Users of a dry cabinet set this shelf at one of six heights and lift it out without tools. Positions count from the midpoint between its four supports.

- The supports are centred 134 mm to the front and rear, and each is 11 mm wide. Each is a small channel with its floor between 161.5 and 168 mm to the side. An inner lip rises 4.5 mm above the floor, and 321 mm remain free between left and right lips.
- The shelf enters from the front through an opening 330 mm wide. It must not slide off when goods are pushed in or pulled out.
- A dryer housing stands 145 mm behind the midpoint. At the top height, a dial lies 5 mm below the support floors.
- Load: 10 kg spread over the shelf. It may rock onto two opposite supports, 50 N each.
- Dry air must also reach the goods from below.
- Bare boards and optics lie on it, so no flaking or rust. Wiped with mild detergent.
- 2,000 a year.

Goods lie directly on the shelf, so I make it from 1 mm stainless 304, which needs no paint that could flake. It is turret punched and folded, with no dedicated tool for 2,000 a year.

It measures 286 x 328 mm. That passes the 330 mm opening and, with the shelf centred, leaves 2 mm to the dryer.

All four edges are folded down 15 mm for stiffness. With 100 N spread out, one side edge alone would see about 45 MPa (50 N x 268 / 8, over 1 x 15² / 6), against a proof stress of about 210 MPa. Sag is still to be tested.

The side edges rest in the supports. Their lower edge is stepped up by 2 mm at each end, and the steps meet the supports after 1 mm of sliding. The user lifts the shelf 2 mm to free it, and 3 mm bevels at the ends of the side edges lead it onto the supports. At the top height, 3 mm remain above the dial.

The front and rear edges are only 314 mm wide, so they pass between the lips. A grid of 120 holes, all 3 mm, lets air through.

CAD program (build123d, mm):

```python
"""Shelf. The origin is the middle of its top face, 13 above the floors of the supports (the clips); x runs from front to rear."""

from build123d import *

DEPTH = 362
FRAME = 35
SPAN = DEPTH - 2 * FRAME
SHEET_T = 1
UPRIGHT_W = 24
SLOT = (13, 6)
SLOT_X = (SPAN - UPRIGHT_W) / 2
SHELF = (286, 328)
SHELF_EDGE = 15
SHELF_HOLE, SHELF_PITCH, SHELF_GRID, SHELF_STEP, SHELF_STEP_X = 3, 25, (10, 12), 2, SLOT_X - SLOT[0] / 2
SHELF_END_W, SHELF_LEAD = 314, 3  # the end flanges pass between the clips' lips


def folded(line, t, width):
    """A strip along a centre line in the y-z plane, bent at an inside radius of one thickness."""
    with BuildPart() as part:
        with BuildLine(Plane.YZ) as path:
            FilletPolyline(*line, radius=1.5 * t)
        with BuildSketch(Plane((0, *line[0]), (1, 0, 0), Vector(0, *line[1]) - Vector(0, *line[0]))):
            Rectangle(width, t)
        sweep(path=path.wire())
    return part.part


length, width = SHELF
bend, t = 2 * SHEET_T, SHEET_T
with BuildPart() as part:
    with BuildSketch():
        Rectangle(length - 2 * bend, width - 2 * bend)
        with GridLocations(SHELF_PITCH, SHELF_PITCH, *SHELF_GRID):
            Circle(SHELF_HOLE / 2, mode=Mode.SUBTRACT)
    extrude(amount=-t)
    for across, along, start in ((length, SHELF_END_W, 0), (width, length - 2 * bend, 90)):
        flange = folded([(-2 * bend, -t / 2), (-t / 2, -t / 2), (-t / 2, -SHELF_EDGE)], t, along)
        with PolarLocations(across / 2, 2, start):
            add(flange, rotation=(0, 0, -90))
    with GridLocations(length, width, 2, 2), Locations((0, 0, -SHELF_EDGE)):  # steps keep it from sliding off the clips
        Box(length - 2 * SHELF_STEP_X, 3 * t, 2 * SHELF_STEP, mode=Mode.SUBTRACT)
    seats = part.edges().filter_by(Axis.Y).group_by(Axis.Z)[1].group_by(Axis.X)
    chamfer(seats[0] + seats[-1], SHELF_LEAD)

result = part.part
```
